- The grip by which a folded picnic table is carried in one hand. It also ties two support bars together.
- Datum: the middle of the handle's axis, which runs left to right.
- The bars' inner faces stand 102 mm apart. Each has a mortise on the axis, 12 mm front to back, 6 mm high and 7.5 mm deep, with round ends.
- A pivot screw sits in each bar 17 mm above the axis, in a 10 mm countersink. A hex key must reach it from between the bars.
- With the table open, a leaf lies 11 mm from the axis, on the front-to-back side.
- Pull: 200 N upward, by four bare fingers.
- Damp hands, wiping down.
- 20,000 a year.

A bar with its ends let into the mortises needs no metal and leaves the whole 102 mm free for the hand. I saw it from moulded acacia strip, with the grain along the grip.

It is 20 mm front to back, which leaves 1 mm under the leaf, and 12 mm high, which stays 6 mm clear of the screw's countersink for the key. With 200 N in the middle, 200 × 102 / 4 = 5,100 N·mm over 480 mm³ is 11 MPa. The long edges are rounded 2 mm for the fingers.

A tenon is routed on each end, 11.8 × 5.8 mm with round ends to match the mortise, so there is 0.1 mm for glue all round. It is 7 mm long, which leaves 0.5 mm at the bottom for surplus glue. The square shoulders, not the tenons, therefore set the distance between the bars.

The tenon is the weakest place. In shear it sees only 100 N / 61 mm² = 1.6 MPa, but a stiff joint also bends it, so the snatch load needs a pull test.

The model, in OpenSCAD:

```openscad
// Handle.

$fn = 96;

EDGE_R = 2;
HANDLE_SPAN = 102;
HANDLE_W = 20;
HANDLE_T = 12;
MORTISE_W = 12;
MORTISE_T = 6;
TENON_L = 7;
GLUE_FIT = 0.2;
TENON_W = MORTISE_W - GLUE_FIT;
TENON_T = MORTISE_T - GLUE_FIT;

module slot(length, width) {
    hull()
        for (side = [-1, 1])
            translate([side * (length - width) / 2, 0])
                circle(d = width);
}

module tenons() {
    rotate([90, 0, 90])
        linear_extrude(HANDLE_SPAN + 2 * TENON_L, center = true)
            slot(TENON_W, TENON_T);
}

module handle() {
    union() {
        rotate([90, 0, 90])
            linear_extrude(HANDLE_SPAN, center = true)
                offset(r = EDGE_R)
                    offset(delta = -EDGE_R)
                        square([HANDLE_W, HANDLE_T], center = true);
        tenons();
    }
}

handle();
```
